Under the 2 mm aluminium skin of a robot's hatch lid, a stiff surround is missing. It should back the gasket and take the ends of two ribs, which carry 48 N m from a hose post, to the hinges and knobs.

All positions are from the hull's centre, x right and y forward. The lid's flanges have inner faces at x ±117, y −268 and y 211, with a 2 mm inside bend radius. From skin to deck there are 8 mm, of which the squeezed gasket fills 4. The gasket lies round an opening of x ±104, y −243 to 196, and is 10 mm wide at the sides. The ribs run at x 68 to 74 on both sides. Hinges sit at x ±61 to ±86 on the front flange, and M5 knob studs pass at (±70, −257). An M5 nut lies under the skin at (0, −232). A stiffener fills x ±68, y 7 to 97. Yearly: 300.

Eight millimetres less the gasket's four leave a flat frame of 4 mm. In 5052 it welds readily to the aluminium skin, and a laser cuts it in one piece, so no corner joint can open under the seal. The gasket seals against the frame alone, so the weld to the skin must run unbroken round the window: between stitches, water from the lid's edge and the knob holes would creep between frame and skin into the hull.

Its outside is 230 × 475 mm. That stands 2 mm off each flange, so the plate lies flat instead of riding up on the bend. At the sides the window opens to x ±100, which leaves a 15 mm band that backs the gasket's full width.

The ends are much wider: the window stops at y −215 and 165, leaving 51 and 44 mm. There the ribs can lap onto the frame close to knobs and hinges. With the hose out to one side, 48 N m over the 140 mm between the knobs is a couple of about 340 N, which should not cross bare skin. At the hinges the 2 mm groove between frame and front flange would still leave it bare, so that groove must be filled with weld. A bay 80 mm wide, reaching back to y −240, clears the nut. The knob holes are 6.6 mm.

The model, in CadQuery:

```python
"""Lid frame. It takes the ribs' ends to the hinges and the knobs, and backs the gasket."""

import cadquery as cq

SIDES = (-1, 1)  # left, right
CLEAR = {3: 3.4, 4: 4.5, 5: 5.5, 6: 6.6, 8: 9}
LID_X = 119
LID_REAR = -270
LID_FRONT = 213
LID_T = 2
FRAME_T, FRAME_X, FRAME_REAR, FRAME_FRONT = 4, 100, -215, 165  # a frame under the lid, and its window
FRAME_BAY_X, FRAME_BAY_REAR = 40, -240  # room for the pull knob's nut
KNOB_X = 70
KNOB_Y = -257

margin = 2 * LID_T
half = [(FRAME_BAY_X, FRAME_BAY_REAR), (FRAME_BAY_X, FRAME_REAR), (FRAME_X, FRAME_REAR), (FRAME_X, FRAME_FRONT)]
window = (
    cq.Workplane("XY")
    .polyline(half + [(-x, y) for x, y in half[::-1]])
    .close()
    .extrude(FRAME_T)
    .edges("|Z")
    .fillet(8)
)
knob_holes = (
    cq.Workplane("XY")
    .pushPoints([(s * KNOB_X, KNOB_Y) for s in SIDES])
    .circle(CLEAR[6] / 2)
    .extrude(FRAME_T)
)
frame = (
    cq.Workplane("XY", origin=(0, (LID_FRONT + LID_REAR) / 2, 0))
    .rect(2 * (LID_X - margin), LID_FRONT - LID_REAR - 2 * margin)
    .extrude(FRAME_T)
    .edges("|Z")
    .fillet(4)
    .cut(window)
    .cut(knob_holes)
)

result = frame
```
